Between a robot turntable and its horizontal geared motor, one piece must join the two, house their coupling and hold a shaft bearing in place; 50 are needed a year. Measured backward from the turntable's rear face on the shaft's axis, the bearing (13 mm outside) ends 3 mm inside the face and gets a 0.2 mm shim, the coupling (16 mm across) lies from 4 to 24 mm with a set screw at 7.5 mm that must be reached from above after assembly, and the face has M4 threads at ±25.5 mm across and ±5 mm up. The gearbox is 42 mm square with a 22 x 2 mm pilot, four M3 threads where its diagonals cross a 28 mm circle and a shaft that stands out 15 mm and must enter the coupling's last 7 mm, the shaft carries up to 0.4 N m, and a box for the wiring will hang on one side, 30 mm from the axis, by two M4 screws at 14 mm, 14 mm above and below the axis.

The lengths settle the thickness. The coupling ends at 24 mm and its last hub is 7 mm long, so the gearbox shaft's tip belongs at 17 mm and the gearbox's face at 32 mm. The plate is therefore 32 mm thick, 60 wide and 42 high, like the motor.

A spigot 2.8 mm long enters the turntable's bore. It centres the plate and presses the shim on the bearing, so it takes the shaft's thrust. An 18 mm room for the coupling is bored from the rear and leaves a 3 mm floor. The gearbox's pilot seat is bored from the same side, which keeps the two in line.

M3 screws reach the gearbox from the front through deep counterbores that leave 5 mm under their heads. The M4 screws pass outside the motor's sides, so the motor comes off with the plate. A 6 mm hole from above meets the set screw. It is milled from 6061 plate, with the side holes drilled in a jig.

The model, in CadQuery:

```python
"""Motor plate. Houses the coupling; its spigot takes the shaft's thrust.

The turntable's rear face is z = 0, backward is +z and up is -y.
COUPLING_AT and BEVEL_BEARINGS_AT count from a point 68 mm (NOSE_REACH) ahead of that face.
"""

from math import ceil, cos, radians, sin, tan
import cadquery as cq


def circle_of(diameter, count, start=0.0):
    return [polar(diameter / 2, start + k * 360 / count) for k in range(count)]


def square_of(side, other=None):
    return [(i * side / 2, k * (other or side) / 2) for i, k in ((1, 1), (-1, 1), (-1, -1), (1, -1))]


def polar(radius, angle):
    return radius * cos(radians(angle)), radius * sin(radians(angle))


PITCH = {2: 0.4, 2.5: 0.45, 3: 0.5, 4: 0.7, 5: 0.8, 6: 1.0}
CLEARANCE = {2: 2.2, 2.5: 2.9, 3: 3.4, 4: 4.5, 5: 5.5, 6: 6.6}
COUNTERBORE = {2: 4.3, 2.5: 4.8, 3: 6, 4: 8, 5: 9.5}
DRILL_POINT = 140
EDGE = 0.5  # chamfer on outer edges and at the mouths of seats
LEAD = 0.3  # chamfer on spigots and small bores
FIT = 0.03  # play of a spigot in its bore
MOTOR_42 = dict(side=42)
NOSE_END = 124
NOSE_FLANGE_W = 60
TABLE_MODULE = 0.8
GEAR_TEETH = 126
PINION_TEETH = 14
PINION_Y = TABLE_MODULE * (GEAR_TEETH + PINION_TEETH) / 2
NOSE_REACH = NOSE_END - PINION_Y
BEARING_686 = dict(od=13, b=5)
MESH_SHIM = 0.2
BEVEL_BEARINGS_AT = (21, 60)
COUPLING_AT = 72
COUPLING = dict(l=20, hub=7, room=18, key_hole=6)
GEARBOX = dict(pilot=22, pilot_h=2, shaft_l=15, holes=circle_of(28, 4, 45), floor=5)
MOTOR_PLATE_FLOOR, MOTOR_PLATE_BORE, MOTOR_PLATE_SCREWS = 3, 9.5, square_of(51, 10)
MOTOR_PLATE_T = COUPLING_AT + COUPLING["l"] - COUPLING["hub"] + GEARBOX["shaft_l"] - NOSE_REACH
MOTOR_PLATE_SPIGOT = NOSE_REACH - BEVEL_BEARINGS_AT[1] - BEARING_686["b"] - MESH_SHIM
MOTOR_BOX = dict(screws=[(14, -14), (14, 14)], grip=8)


def drill_tip(d):
    return d / 2 / tan(radians(DRILL_POINT / 2))


def thread_depth(d, screw_in):
    return ceil(2 * (screw_in + 1.5 * PITCH[d])) / 2


def tapped(d, screw_in, mouth):
    """A blind thread for a screw that goes in so far, along -x from its mouth."""
    depth = thread_depth(d, screw_in)
    drill = d - PITCH[d]
    drill_depth = depth + 2 * PITCH[d]
    return (
        cq.Workplane("XY", origin=mouth)
        .polyline([
            (0, 0),
            (0, d / 2),
            (-depth, d / 2),
            (-depth, drill / 2),
            (-drill_depth, drill / 2),
            (-drill_depth - drill_tip(drill), 0),
        ])
        .close()
        .revolve(360, (0, 0, 0), (1, 0, 0))
    )


g, t = GEARBOX, MOTOR_PLATE_T

spigot = (
    cq.Workplane("XY")
    .circle((BEARING_686["od"] - FIT) / 2)
    .extrude(-MOTOR_PLATE_SPIGOT)
    .faces("<Z").edges().chamfer(LEAD)
)
plate = (
    cq.Workplane("XY")
    .box(NOSE_FLANGE_W, MOTOR_42["side"], t, centered=(True, True, False))
    .edges("|Z").fillet(3)
    .faces(">Z").edges().chamfer(EDGE)
    .union(spigot)
)

# gearbox pilot, room for the coupling, the shaft's bore and the plate's screws
plate = (
    plate.faces(">Z").workplane(origin=(0, 0, 0))
    .cboreHole(COUPLING["room"], g["pilot"], g["pilot_h"] + 0.5, depth=t - MOTOR_PLATE_FLOOR)
    .faces(">Z").edges(cq.selectors.RadiusNthSelector(-1)).chamfer(LEAD)
    .faces(">Z").workplane(origin=(0, 0, 0))
    .hole(MOTOR_PLATE_BORE)
    .pushPoints(MOTOR_PLATE_SCREWS).hole(CLEARANCE[4], t)
)

# gearbox screws, from the underside
plate = (
    plate
    .cut(cq.Workplane("XY").pushPoints(g["holes"]).circle(CLEARANCE[3] / 2).extrude(t))
    .cut(cq.Workplane("XY").pushPoints(g["holes"]).circle(COUNTERBORE[3] / 2).extrude(t - g["floor"]))
)

# key hole to the coupling's screw
key_hole_z = COUPLING_AT + COUPLING["hub"] / 2 - NOSE_REACH
plate = plate.cut(
    cq.Workplane("XZ", origin=(0, 0, key_hole_z))
    .circle(COUPLING["key_hole"] / 2)
    .extrude(MOTOR_42["side"] / 2)
)

# motor box screws
for along, across in MOTOR_BOX["screws"]:
    plate = plate.cut(tapped(4, 16 - MOTOR_BOX["grip"], (NOSE_FLANGE_W / 2, across, along)))

result = plate
```
